- Purpose: insulate the copper in one stator slot from the steel core of a 220 V motor.
- Datum: the motor's axis and the core's rear face; the core is 82 mm long.
- Slot: starts at radius 15.7, where it is 5.5 wide, and ends at radius 24.4, where it is 10.2 wide with 1.5 mm corners. The wires enter from the narrow side.
- A separate closing strip later covers the narrow side and overlaps this part.
- End turns begin 3 mm beyond each end of the core.
- The slot must keep room for 29.4 mm² of copper.
- Conditions: winding heat, wires dragged across the edges, then varnish.
- 60,000 a year.

Hot copper and scraping wires call for a tough paper, so the liner is aramid. It is 0.2 mm thick, which insulates 220 V and takes little of the slot.

It is a plain U that follows the slot's floor and both flanks up to radius 15.7. The narrow side stays open for winding. The outer corners have the slot's own 1.5 mm radius, so the paper lies flat and the copper gets the room.

The length is 88 mm. That leaves a 3 mm cuff at each end of the core, up to where the end turns begin, so no wire bends over bare steel and surface leakage has 3 mm to cross.

A flat strip cut on a steel-rule die and folded hot makes this shape without waste or a costly tool.

The model, in FreeCAD:

```python
"""Slot liner."""

import math

import FreeCAD as App
import Part
from FreeCAD import Vector

STACK_L = 82
SLOTS = 12
TOOTH_W = 2.8
SLOT_TOP = 15.7
SLOT_FLOOR = 24.4
SLOT_CORNER = 1.5
LINER_T = 0.2
CUFF = 3


def slot_half_width(x, inset=0):
    half = math.radians(180 / SLOTS)
    return x * math.tan(half) - (TOOTH_W / 2 + inset) / math.cos(half)


def slot_room(top, inset=0):
    """A stator slot between parallel-sided teeth, from x = top to its floor."""
    floor = SLOT_FLOOR - inset
    a, b = slot_half_width(top, inset), slot_half_width(floor, inset)
    outline = Part.makePolygon([
        Vector(top, -a, -CUFF),
        Vector(floor, -b, -CUFF),
        Vector(floor, b, -CUFF),
        Vector(top, a, -CUFF),
        Vector(top, -a, -CUFF),
    ])
    room = Part.Face(outline).extrude(Vector(0, 0, STACK_L + 2 * CUFF))
    # the two long edges at the ends of the slot floor
    corners = [
        e for e in room.Edges
        if e.CenterOfMass.x > floor - 0.01 and abs(e.CenterOfMass.y) > b / 2
    ]
    return room.makeFillet(SLOT_CORNER - inset, corners)


liner = slot_room(SLOT_TOP).cut(slot_room(SLOT_TOP, LINER_T))

result = liner
Part.show(result)
```
